The calf cuff of a knee exerciser slides and tilts between two rails, and this part carries its bearing on one side: a flat block, 16 mm inward of the 30 mm square steel rail's inner face, guided by a round-ended key 24.6 x 10.6 mm. The pivot runs 35 mm below the rail's centreline and needs 90 mm of travel along it; a 10 mm stop pin on the cuff, 17 mm toward the foot and 18 mm below the pivot, must meet an edge of this part when the cuff lies parallel to the rail, and again when it has tilted by 87°. If the whole leg rests on the cuff, each side carries 66 N, which acts 60 mm from the pivot toward the knee; indoor use, 3,000 a year.

One angle of 1.5 mm steel sheet does all of this, laser-cut and folded once. Its top turns outward to the rail and is welded there, and its upright leg forms the running face.

The slot is 115 mm long and 11 mm high, which leaves 0.2 mm each side of the key and gives 90 mm of slide. The straight lower edge lies 13 mm below the pivot line, exactly where the stop pin's top arrives in both end positions.

At the end of the slide the pin stands 62 mm from the middle. The part is therefore 150 mm long, and its edge stays straight to 69 mm before the 6 mm corner. The 7.5 mm strip under the slot carries the cuff. When the cuff lies parallel to the rail, the leg's weight presses the pin up against the edge with 66 N x 60/17 = 233 N, so the key presses down with 299 N. The worst place is 17 mm from the foot end of the slot's 104 mm straight, where the pin bears on the solid end and the strip takes the key alone: 299 N x 17 mm x (87/104)²/14 mm³ = 254 MPa. Mild steel yields at 235 MPa, so a strip of it would bend for good. The sheet must be S355MC, which yields at 355 MPa; the shape stays as drawn.

The model, in FreeCAD:

```python
"""Cuff hanger. x runs along the rail from the part's middle, y outward from the machine's middle, z up from the knee pivot's line; the rail's centreline lies at y = 131, z = 20."""

import math
import FreeCAD as App
import Part
from FreeCAD import Vector

TUBE = 30
WALL = 1
BORE_R = 1
TUBE_R = WALL + BORE_R
STRIP = 1.5
BEND_R = 2
RAIL_Y = 131
RAIL_IN = RAIL_Y - TUBE / 2
CALF_V = 20
HANGER_L = 150
HANGER_Y = 100
HANGER_LOW = -28
HANGER_SLOT = (104, 11)
CUFF_AT = (-228, -15)


def polar(radius, degrees, about=(0, 0)):
    return (about[0] + radius * math.cos(math.radians(degrees)), about[1] + radius * math.sin(math.radians(degrees)))


def face_of(spans):
    edges = []
    for span in spans:
        curve = Part.LineSegment(*span) if len(span) == 2 else Part.Arc(*span)
        edges.append(curve.toShape())
    return Part.Face(Part.Wire(edges))


def strip(thick, y, z, low, end, bend):
    """The section of a bent strip with its outer faces at y and z, and bend as its inner radius."""
    outer = bend + thick
    centre = (y + outer, z - outer)

    def at(py, pz):
        return Vector(-HANGER_L / 2, py, pz)

    def on(radius, degrees):
        return at(*polar(radius, degrees, centre))

    return face_of([
        (at(y, low), on(outer, 180)),
        (on(outer, 180), on(outer, 135), on(outer, 90)),
        (on(outer, 90), at(end, z)),
        (at(end, z), at(end, z - thick)),
        (at(end, z - thick), on(bend, 90)),
        (on(bend, 90), on(bend, 135), on(bend, 180)),
        (on(bend, 180), at(y + thick, low)),
        (at(y + thick, low), at(y, low)),
    ])


CALF_TOP = CALF_V + TUBE / 2

y, z = HANGER_Y, CALF_TOP - TUBE_R + 1
hanger = strip(STRIP, y, z, HANGER_LOW, RAIL_IN, BEND_R).extrude(Vector(HANGER_L, 0, 0))

# lower corners
corners = [
    e for e in hanger.Edges
    if abs(e.CenterOfMass.z - HANGER_LOW) < 0.01 and abs(abs(e.CenterOfMass.x) - HANGER_L / 2) < 0.01
]
hanger = hanger.makeFillet(6, corners)

# slot for the cuff
half, r = HANGER_SLOT[0] / 2, HANGER_SLOT[1] / 2
mid = CUFF_AT[1]
slot = face_of([
    (Vector(-half, 0, mid - r), Vector(half, 0, mid - r)),
    (Vector(half, 0, mid - r), Vector(half + r, 0, mid), Vector(half, 0, mid + r)),
    (Vector(half, 0, mid + r), Vector(-half, 0, mid + r)),
    (Vector(-half, 0, mid + r), Vector(-half - r, 0, mid), Vector(-half, 0, mid - r)),
])
hanger = hanger.cut(slot.extrude(Vector(0, RAIL_IN, 0)))

result = hanger
Part.show(result)
```
